Power supplies and switchgear of a tracking mount sit deep in its base and have to come out through a hatch for repair. One tray a mount, 20 a year.

- Slides on two angle runners, with 286 mm between their upright legs, through an opening 320 x 125 mm.
- Far end: two shoulder screws, 256 mm apart, shoulder 7 mm across and 6 mm high, stand on the runners.
- Near end: a rib's hatch-side face, 538.5 mm from those screws, has M5 threads 262 mm apart, 39 mm above the runners, in lugs that leave 244 mm between them for the units to pass.
- All fastening must be done from the hatch.
- Units, each with four M4 screws: motor supply 140 x 290 mm, payload supply 55 x 160, mains filter 58 x 90, plug row 190 x 44. Screw ears add 14 mm at both ends of the second size; the screws sit 7 mm out from the case and 8 mm in from its sides.
- A 240 mm top-hat rail with two M4 screws, 228 mm apart, and an M5 earth stud.
- About 5 kg in all; -20 to +50 °C outside.

The tray is 5 mm 5052 sheet, laser-cut and bent. It bends without cracking at a 7 mm radius, spreads the supplies' heat, and takes M4 threads seven turns deep, so no nuts are needed underneath. With 5 kg carried along both edges, stiffness is no concern.

It is 284 mm wide, 1 mm clear of each runner. The far edge has two 8 mm slots with flared mouths, which find the shoulder screws unseen and slide under their heads. That holds the far end down without a tool.

At the hatch end two ears, 24 mm wide and 50 mm high, bend up and meet the rib. Their screws face the person at the hatch. Between the ears the floor runs on past the rib. The plug row sits at this end, where its cables can be unplugged from the hatch. The rail comes next, and the supplies lie at the far end, as they need the least attention.

CAD program (build123d, mm):

```python
"""Power tray. Its underside, z = 0, lies on the runners, and +y points to the hatch.
The shoulder screws stand at y = -272, and the rib's hatch-side face is at y = 266.5."""

from math import dist
from typing import NamedTuple
from build123d import *

LEAD = 0.5  # lead-in chamfer
GLAND_D = 32
SHEET, BEND_R = 5, 7
RIB_Y = 264
TRAY_W, TRAY_L, TRAY_T, TRAY_KEEPER = 284, 564, 5, (128, 272)
KEEPER_SLOT = 8
KEEPER_FLARE = 3
TRAY_EAR_W = 24
TRAY_EAR_H = 50
TRAY_EAR_BOLT = (131, 39)
POWER_UNITS = {
    "Motor supply": ([(-50, -105)], (140, 290, 41)),
    "Payload supply": ([(80, -175)], (55, 160, 30)),
    "Mains filter": ([(80, 10)], (58, 90, 45)),
    "Plug row": ([(0, 238)], (190, 44, 20)),
}
DRIVE_UNITS = {
    "Servo drive": ([(-55, 130), (55, 130)], (92, 129, 50)),
    "Braking resistor": ([(-100, -130)], (40, 140, 20)),
    "Shorting relay": ([(-45, -150), (85, -150)], (45, 60, 40)),
}
UNITS = POWER_UNITS | DRIVE_UNITS
EAR = 14
RAIL_Y = 150
RAIL_BOLT_X = 114
EARTH_AT = (108, 238)
PITCH = {3: 0.5, 4: 0.7, 5: 0.8, 6: 1, 8: 1.25, 10: 1.5, 12: 1.75, GLAND_D: 1.5}  # coarse threads, but for the 32 mm one, which this tray doesn't use
UP = (0, 0, 1)
BOTH = (1, -1)


class Holes(NamedTuple):
    """Like holes: their mouths, the way these face, and a counterbore (diameter, depth) if they have one."""
    name: str
    at: list
    d: float
    depth: float
    kind: str = "drilled"
    through: bool = False
    sink: tuple = (0, 0)
    up: tuple = UP

    @property
    def core(self):
        """Diameter and depth of the drilled hole under a thread or a reamed seat."""
        if self.kind == "tapped":
            return round(self.d - PITCH[self.d] + 0.01, 1), self.depth + 2.5 * PITCH[self.d]
        return self.d - 0.15, self.depth + 1.5

    def mouths(self, below=0):
        return [Plane(Vector(p) - Vector(self.up) * below, z_dir=self.up).location for p in self.at]

    def seats(self, frame=Location()):
        """Where the heads of its screws bear."""
        return [frame * place for place in self.mouths(self.sink[1])]


def drill(*patterns):
    """Cuts hole patterns into the part that is being built."""
    for holes in patterns:
        blind = {"tapped": [(holes.d, holes.depth), holes.core], "reamed": [(holes.d, holes.core[1])]}
        steps = [*([holes.sink] if holes.sink[0] else []), *(blind[holes.kind] if holes.kind in blind and not holes.through else [(holes.d, holes.depth)])]
        tops = [0, *(depth for _, depth in steps)]
        with BuildPart(mode=Mode.PRIVATE) as hole:
            revolve(section([(0, 0), *(p for (d, depth), top in zip(steps, tops) for p in ((d / 2, -top), (d / 2, -depth))), (0, -tops[-1])]), Axis.Z)
        with Locations(*holes.mouths()):
            add(hole.part, mode=Mode.SUBTRACT)


def fours(x, y, z=0, about=(0, 0)):
    return [(about[0] + i * x, about[1] + j * y, z) for i in BOTH for j in BOTH]


def section(points, chamfers=(), size=LEAD):
    """Half section of a turned piece from (radius, height) points; the listed corners are chamfered."""
    with BuildSketch(Plane.XZ) as half:
        with BuildLine():
            Polyline(*points, close=True)
        make_face()
        if chamfers:
            chamfer([v for v in half.vertices() if any(dist((v.X, v.Y), points[k]) < 1e-6 for k in chamfers)], size)
    return half.sketch


def unit_bolts(name, z=0, about=(0, 0)):
    w, length, _ = UNITS[name][1]
    return fours(w / 2 - 8, (length + EAR) / 2, z, about)


def tray_taps(*names):
    return [p for name in names for at in UNITS[name][0] for p in unit_bolts(name, TRAY_T, at)]


EAR_Y = RIB_Y + SHEET / 2
EAR_ROOT = EAR_Y - BEND_R - TRAY_T
TRAY_BOLTS = Holes("fixing screws", [(i * TRAY_EAR_BOLT[0], EAR_Y + TRAY_T, TRAY_EAR_BOLT[1]) for i in BOTH], 5.5, TRAY_T, through=True, up=(0, 1, 0))
KEEPERS = [(-i * TRAY_KEEPER[0], -TRAY_KEEPER[1]) for i in BOTH]
POWER_TRAY_HOLES = [
    TRAY_BOLTS,
    Holes("unit screws", [*tray_taps(*POWER_UNITS), *((i * RAIL_BOLT_X, RAIL_Y, TRAY_T) for i in BOTH)], 4, TRAY_T, "tapped", True),
    Holes("earth stud", [(*EARTH_AT, TRAY_T)], 5, TRAY_T, "tapped", True),
]


def tray_outline():
    """The flat of a tray, up to the roots of its ears."""
    with BuildSketch() as shape:
        RectangleRounded(TRAY_W, TRAY_L, 6)
        with Locations(*((x, -TRAY_L / 2) for x, _ in KEEPERS)):
            SlotCenterToCenter(TRAY_L - 2 * TRAY_KEEPER[1], KEEPER_SLOT, 90, mode=Mode.SUBTRACT)
            RegularPolygon(KEEPER_SLOT / 2 + KEEPER_FLARE, 4, mode=Mode.SUBTRACT)
        with Locations(*((i * TRAY_W / 2, EAR_ROOT) for i in BOTH)):
            Rectangle(2 * (TRAY_EAR_W + TRAY_T), TRAY_L, align=(Align.CENTER, Align.MIN), mode=Mode.SUBTRACT)
    return shape.sketch


holes = POWER_TRAY_HOLES

with BuildPart() as tray:
    extrude(tray_outline(), TRAY_T)
    for i in BOTH:
        with BuildSketch(Plane.YZ.offset(i * (TRAY_W - TRAY_EAR_W) / 2)) as ear:
            Polygon((EAR_ROOT, 0), (EAR_Y + TRAY_T, 0), (EAR_Y + TRAY_T, TRAY_EAR_H), (EAR_Y, TRAY_EAR_H), (EAR_Y, TRAY_T), (EAR_ROOT, TRAY_T), align=None)
            fillet([v for v in ear.vertices() if dist((v.X, v.Y), (EAR_Y, TRAY_T)) < 1e-6], BEND_R)
            fillet([v for v in ear.vertices() if dist((v.X, v.Y), (EAR_Y + TRAY_T, 0)) < 1e-6], BEND_R + TRAY_T)
        extrude(amount=TRAY_EAR_W / 2, both=True)
    drill(*holes)

result = tray.part
```
